The operator types on a cordless keyboard in front of the monitor. Design the tray that holds it.

The keyboard is 400 mm wide, 72 mm deep and 17 mm high over its keys, and weighs 0.38 kg. It lies loose and must lift out by hand. Hands come to it from the front.

Two mild-steel straps carry the tray from below. Each is 40 mm wide and 3 mm thick, and their centres lie 135 mm to either side of the middle. Their flat tops share one plane, which slopes 15° down toward the operator. The flats run 72 mm forward from a bend. Behind the bend the straps rise to the monitor's tray, so keep everything in front of it.

The load is the keyboard and the pressure of typing hands. The tray is in full view, in a clean room at 20 to 30 °C. One goes on each machine, 200 a year.

On a 15° slope the loose keyboard pulls forward with 0.38 x 9.81 x sin 15° = 1 N, so the tray needs a lip in front as well as a floor.

It is one piece of 1.5 mm DC01 sheet, laser-cut and folded up on all four sides. Steel lets it be spot-welded to the steel straps, so no screw heads lie under the keyboard. It is powder coated after that.

Outside it measures 430 x 80 mm, inside 427 x 77 mm. The keyboard has 13.5 mm of room at each end for fingers to lift it, and 2.5 mm in front and behind.

Rear and end walls are 30 mm high. The front one, which the hands cross, is 22 mm and still stands above the keys. The walls also stiffen the floor where it reaches 215 - 155 = 60 mm beyond each strap.

The corners stay open, so they need no welding. Each end wall has four 5 mm holes.

The model, in CadQuery:

```python
"""Keyboard tray.

The origin is at the middle of the rear wall's outer face, on the straps' flat tops and 6 mm in front of their bend.
y runs down the slope toward the operator, and z stands square to the flats.
"""

import cadquery as cq

SHEET = 1.5
BEND = 2 * SHEET  # outside radius of a fold

KEYBOARD_TRAY = (430, 80, 30)


def block(length, breadth, height, axis, radius):
    """Block standing on z = 0, its two bottom edges along the axis rounded."""
    return (
        cq.Workplane("XY")
        .box(length, breadth, height, centered=(True, True, False))
        .edges(f"|{axis} and <Z")
        .fillet(radius)
    )


def folded(length, breadth, height, axis):
    """Sheet folded up on both sides, with its bends along the axis. The inside radius is one thickness."""
    inside = (length, breadth - 2 * SHEET) if axis == "X" else (length - 2 * SHEET, breadth)
    hollow = block(*inside, height, axis, SHEET).translate((0, 0, SHEET))
    return block(length, breadth, height, axis, BEND).cut(hollow)


width, depth, height = KEYBOARD_TRAY

# front and back walls, the one at y = depth 8 lower
tray = folded(width - 2 * BEND, depth, height, "X").translate((0, depth / 2, 0))
tray = tray.cut(
    cq.Workplane("XY", origin=(0, depth, height - 8)).box(width, depth, height, centered=(True, True, False))
)

# side walls
tray = tray.union(folded(width, depth - 2 * BEND, height, "Y").translate((0, depth / 2, 0)))

# holes through both side walls
holes = (
    cq.Workplane("YZ")
    .pushPoints([(10, 22), (50, 20), (58, 10), (70, 16)])
    .circle(5 / 2)
    .extrude(width, both=True)
)

result = tray.cut(holes)
```
